A robot's 60 W computer is cooled by 4 litres of air a second blown across the torso, and this part has to keep that air among its fins. From the top of the computer's case (87 wide across the torso), the fins rise 28.5 mm, run 81 mm across and fill 71 mm from front to back; the frame's side walls stand 50 mm either side of the middle, each with a 38 mm air hole centred 9.5 up, and the tray's lips beside the case end 9.5 below its top. Cable sockets open upward 44 mm before and behind the middle, cables cross 31 mm above the case, the air may reach 45 °C, and 200 hoods are needed a year.

Air takes the easiest way, so the hood must leave none beside the fins. Its roof lies on their tips, its walls stand 0.4 mm from the outer fins, and it reaches to within 0.3 mm of both frame walls. What is left is 72 mm less fifteen fins of 1.2, by 28.5 high: about 1,540 mm², so the air runs at 2.6 m/s and warms by 12 K.

The air holes reach lower than the case's top. So beside the case the hood steps down to just above the tray's lips and closes the gap with a sill; the tunnel's mouth then takes in all but the lowest 2 mm of each hole.

Walls are 1.6 thick throughout, since nothing loads them. The outside is 75 mm from front to back, which leaves the sockets free. It is glued to the case, so the computer needs no holes. Printed PA12 stands the warm air, and at 200 a year no tool pays. It stays unpainted.

The part in FreeCAD (millimetres):

```python
"""Air hood. Closes the computer's fins into a tunnel from one side of the frame to the other.
z = 0 lies 206.5 below the top of the computer's case; x runs across the torso from its middle, and -y is the front."""

import FreeCAD as App
import Part
from FreeCAD import Vector

SHOULDER_FACE = 118  # output faces of the shoulder pitch drives
SEAM = 0.3
ARM_DRIVE_LENGTH = 60


def symmetric(half):
    """A closed outline from its right half, drawn upward."""
    return [*half, *[(-p[0], *p[1:]) for p in reversed(half)]]


FRAME_OUT = SHOULDER_FACE - ARM_DRIVE_LENGTH
FRAME_T = 8
FRAME_IN = FRAME_OUT - FRAME_T
SHELF_T = 1.5
SHELF_LIP = 16
BAY_ROOF = 181
COMPUTER = (43.5, 50, 52.5)  # half width, half depth, height
COMPUTER_TOP = BAY_ROOF + SHELF_T + 24
FINS = 35
DUCT_T = 1.6

case, wide, low, top = COMPUTER[0] + SEAM, FRAME_IN - SEAM, BAY_ROOF + SHELF_LIP + SEAM, BAY_ROOF + SHELF_T + COMPUTER[2]
inside = FINS + 1
outside = inside + DUCT_T

outline = symmetric([(case, COMPUTER_TOP + SEAM), (case, low), (wide, low), (wide, top + DUCT_T)])
points = [Vector(x, -outside, z) for x, z in outline]
hood = Part.Face(Part.makePolygon(points + points[:1])).extrude(Vector(0, 2 * outside, 0))
tunnel = Part.makeBox(2 * wide, 2 * inside, top - low - DUCT_T, Vector(-wide, -inside, low + DUCT_T))

result = hood.cut(tunnel).removeSplitter()
Part.show(result)
```
